The top of a lab table floats on four air mounts. The crossbeam over the rear legs is also the air tank for the two rear mounts. Datum: midway between those mounts, with x positive to the left as seen from the front.

- Mounts at x = ±395 mm. At each, a steel cup of 68 mm diameter with an 80 mm flange is set airtight into the top, and its 28 mm tail leaves through the underside into the leg.
- At least 3 litres of air with the cups in place (75 cm³ each); less makes the mounts stiff.
- Up to 6.9 bar of dry air or nitrogen.
- Front face, at mid-height: port sockets with 15.8 mm spigots at x = -122 and -40 mm.
- Side tanks with end plates 100 wide and 50 mm high are joined for good to the front face at x = ±395 mm.
- Cover walls stand 53 mm behind the mount axes and 63 mm outside them. Whatever closes the ends must fit too.
- 150 a year.

This beam is a pressure tank first, so volume and wall stress choose the tube: 100 x 50 x 4 mm in S355, sawn to 890 mm. Its 92 x 42 mm inside holds 3.4 litres, or 3.3 with the cups in. A 40 mm high tube would hold only 2.6, and 50 mm also matches the side tanks.

At 6.9 bar the wide faces bend like a closed frame, with 398 N·mm per mm of length: 6 x 398 / 4² = 150 MPa. S355 leaves a factor of 2.4 for the stress raised around the holes, where S235 would leave 1.6. A 3 mm wall would see about 270 MPa.

The 100 mm width leaves 88 mm of flat between the rounded corners, enough for the 80 mm flanges to sit on.

The holes are milled: 68.5 mm in the top wall and 28.25 mm in the bottom wall at each mount, and two of 16 mm in the front. Each leaves its part a little slack to drop in before welding.

CAD program (OpenSCAD, mm):

```openscad
// Rear beam.

$fn = 96;

LEG_X = 395;
BEAM_W = 100;
BEAM_H = 50;
BEAM_WALL = 4;
BEAM_R = 6;
REAR_BEAM_L = 2 * LEG_X + BEAM_W;
REAR_PORT_X = -122;
GAUGE_X = -40;
SOCKET_HOLE = 16;
CHAMBER_D = 68;
CHAMBER_HOLE = CHAMBER_D + 0.5;
TAIL_D = 28;
TAIL_HOLE = TAIL_D + 0.25;

// A cylinder on the z axis, between two heights.
module bore(d, z0, z1) {
    translate([0, 0, min(z0, z1)])
        cylinder(d = d, h = abs(z1 - z0));
}

module rounded_rectangle(w, h, r) {
    offset(r = r)
        square([w - 2 * r, h - 2 * r], center = true);
}

module hollow_section(w, h, wall, r) {
    difference() {
        rounded_rectangle(w, h, r);
        rounded_rectangle(w - 2 * wall, h - 2 * wall, r - wall);
    }
}

// A tank along x, pierced at each mount, with ports in the wall at +y (side 1) or -y (side -1).
module beam(length, mounts, ports, side) {
    difference() {
        rotate([90, 0, 90])
            linear_extrude(height = length, center = true)
                hollow_section(BEAM_W, BEAM_H, BEAM_WALL, BEAM_R);
        for (x = mounts)
            translate([x, 0, 0]) {
                bore(CHAMBER_HOLE, 0, BEAM_H);
                bore(TAIL_HOLE, 0, -BEAM_H);
            }
        for (x = ports)
            translate([x, 0, 0])
                rotate([-90 * side, 0, 0])
                    bore(SOCKET_HOLE, 0, BEAM_W);
    }
}

beam(REAR_BEAM_L, [-LEG_X, LEG_X], [REAR_PORT_X, GAUGE_X], 1);
```
